- Closes a cast cable duct at a robot's elbow, in which a harness winds and unwinds.
- The duct's flat rim follows two circles and their tangents: R86 at (0, 0) and R50 at (140, 0), in mm. The wall is about 5 mm wide.
- Seven M4 threads: (−80, 0), (−40, ±69.3), (66.3, ±65.1) and (173.7, ±28.3).
- A rubber gasket (NBR, 4.5 mm wide, 1.2 mm thick) lies between, and has to be pressed evenly to 1 mm along the whole rim.
- The only loads are the gasket's push and a fitter's hand.
- Metal grit and coolant mist outside. The lid comes off for cable work.
- 150 a year.

Nothing here needs depth, so the lid is a flat plate with the rim's own outline: 276 mm long and 172 mm wide. It is laser cut with its holes in one go, which needs no tool at 150 a year.

Stiffness sets the thickness. The longest span between screws is about 114 mm, along the flanks near the small end. A thin sheet would bow there and let go of the gasket; 3.04 mm of 5052-H32 is light to handle, and under seven M4 screws it is stiff enough for a sponge gasket, but not for solid rubber. At about 60 Shore A that pushes back with some 1 MPa, or 4.5 N per mm of rim. A strip of the plate 25 mm wide, held at both screws, then bows 4.5 × 114⁴ / (384 × 70,000 × 58.5) = 0.5 mm, and the squeeze is only 0.2 mm. So the gasket's designer is asked for closed-cell NBR sponge of the same size, which takes 0.1 MPa at most for this squeeze: the bow is then about 0.05 mm. Screws driven home would crush the sponge, so each is turned 0.2 / 0.7 = 0.3 turn past first touch, and threadlocker holds it there. The alloy also stands coolant mist, and is painted.

The holes are Ø4.5, which takes up the casting's and the threads' scatter. They have no countersinks, so low button heads lie on the plate.

CAD program (CadQuery, mm):

```python
"""Elbow duct lid."""

import math
import cadquery as cq

CLEARANCE = 4.5  # M4
DUCT_LID = 3.04  # stiff enough for a gasket of closed-cell sponge, not of solid rubber
J3_DUCT = 140  # from the joint to the leg: length
DUCT_HEAD_R = 86
DUCT_END_R = 50
LID_INSET = 6
FLANK = math.degrees(math.acos((DUCT_HEAD_R - DUCT_END_R) / J3_DUCT))  # direction that the straight flank faces


def head(angle, inset=0):
    a = math.radians(angle)
    return (DUCT_HEAD_R - inset) * math.cos(a), (DUCT_HEAD_R - inset) * math.sin(a)


def end(angle, inset=0):
    a = math.radians(angle)
    return J3_DUCT + (DUCT_END_R - inset) * math.cos(a), (DUCT_END_R - inset) * math.sin(a)


def lid_screws():
    """Round the drum, a third of the way along each flank, and round the leg."""
    (hx, hy), (ex, ey) = head(FLANK, LID_INSET), end(FLANK, LID_INSET)
    half = [head(120, LID_INSET), (hx * 0.65 + ex * 0.35, hy * 0.65 + ey * 0.35), end(40, LID_INSET)]
    return [(LID_INSET - DUCT_HEAD_R, 0), *((x, s * y) for x, y in half for s in (-1, 1))]


result = (
    cq.Workplane("XY")
    .moveTo(*head(FLANK))
    .threePointArc(head(180), head(-FLANK))
    .lineTo(*end(-FLANK))
    .threePointArc(end(0), end(FLANK))
    .close()
    .pushPoints(lid_screws())
    .circle(CLEARANCE / 2)
    .extrude(DUCT_LID)
)
```
